The head guides the ram at the top of a welded arbor press frame. Take the middle of its front face, where a cover is bolted on, as the datum. The ram is 25 mm square and slides vertically, with its front 0.35 mm behind that face. A round boss, 58 mm in diameter, is welded in crosswise with its axis 36.35 mm back. It carries the pinion and completes the guide's floor at mid-height. The frame's web and throat flange are welded on behind. The cover has four M8 bolts on a 44 x 68 mm grid and pulls forward with up to 4.3 kN. Two M6 screws, 46 mm apart in height and 9 mm back, bear on the ram from the operator's left. Work up to 137 mm high passes beneath, on an anvil 179.5 mm below the datum, so nothing may reach lower than 42.5 mm below the datum. Yearly need: 1,500.

A welded-in boss and web call for a weldable steel, so the head is milled from S235 bar, 38 x 65 x 85 mm. The 85 mm height gives the ram a guide more than three times its width.

The channel is open at the front, 25.1 mm wide and 25.4 mm deep, so a cutter can finish it in one pass after welding and the ram can be laid in from the front. Its side walls are 20 mm thick, which puts the cover's M8 threads near their middle. Those threads are 16 mm deep.

A saddle of 58.3 mm diameter crosses the back for the boss and leaves 0.15 mm all round for fitting. The side screws run through one wall only, above and below the front of the saddle, where the full 20 mm is left for thread.

CAD program (FreeCAD, mm):

```python
"""Head. The origin lies in the middle of the cover's seat."""

import FreeCAD as App
import Part
from FreeCAD import Vector

MODULE = 2.5
TEETH = 10
SHIFT = 0.4
PITCH_R = MODULE * TEETH / 2
TIP_R = PITCH_R + MODULE * (1 + SHIFT)
RAM = 25
RAM_X = 36
AXIS_X = RAM_X + RAM / 2 + TIP_R - 2 * MODULE
GUIDE, GUIDE_D = RAM + 0.1, RAM + 0.4  # the adjusters take up the play
HEAD_W, HEAD_H, HEAD_D = 65, 85, 38
HEAD_X = RAM_X + GUIDE / 2 - GUIDE_D
BOSS_D = 58
SEAT_D = BOSS_D + 0.3
BOLT, BOLT_GRID = 8, (44, 68)
BOLT_TAP = 16
BOLT_DRILL = 20
BOLT_PLACES = [(y * BOLT_GRID[0] / 2, z * BOLT_GRID[1] / 2) for y in (-1, 1) for z in (-1, 1)]
SIDE_SCREW = 6
SIDE_PITCH = 46
SIDE_X = 9
TAP_DRILL = {6: 5, 8: 6.8}

head = Part.makeBox(HEAD_D, HEAD_W, HEAD_H, Vector(0, -HEAD_W / 2, -HEAD_H / 2))
head = head.cut(Part.makeBox(GUIDE_D, GUIDE, HEAD_H, Vector(0, -GUIDE / 2, -HEAD_H / 2)))

# Round seat for the boss, open towards +x
seat_x = AXIS_X - HEAD_X
seat_r = SEAT_D / 2
open_x = seat_x + BOSS_D
side_y = -HEAD_W / 2
bottom = Vector(seat_x, side_y, -seat_r)
top = Vector(seat_x, side_y, seat_r)
arc = Part.Arc(bottom, Vector(seat_x - seat_r, side_y, 0), top).toShape()
sides = Part.makePolygon([top, Vector(open_x, side_y, seat_r), Vector(open_x, side_y, -seat_r), bottom])
seat = Part.Face(Part.Wire([arc] + sides.Edges))
head = head.cut(seat.extrude(Vector(0, HEAD_W, 0)))

for y, z in BOLT_PLACES:
    at = Vector(0, y, z)
    head = head.cut(Part.makeCylinder(BOLT / 2, BOLT_TAP, at, Vector(1, 0, 0)))
    head = head.cut(Part.makeCylinder(TAP_DRILL[BOLT] / 2, BOLT_DRILL, at, Vector(1, 0, 0)))

for z in (-SIDE_PITCH / 2, SIDE_PITCH / 2):
    head = head.cut(Part.makeCylinder(SIDE_SCREW / 2, HEAD_W / 2, Vector(SIDE_X, 0, z), Vector(0, 1, 0)))

result = head
Part.show(result)
```
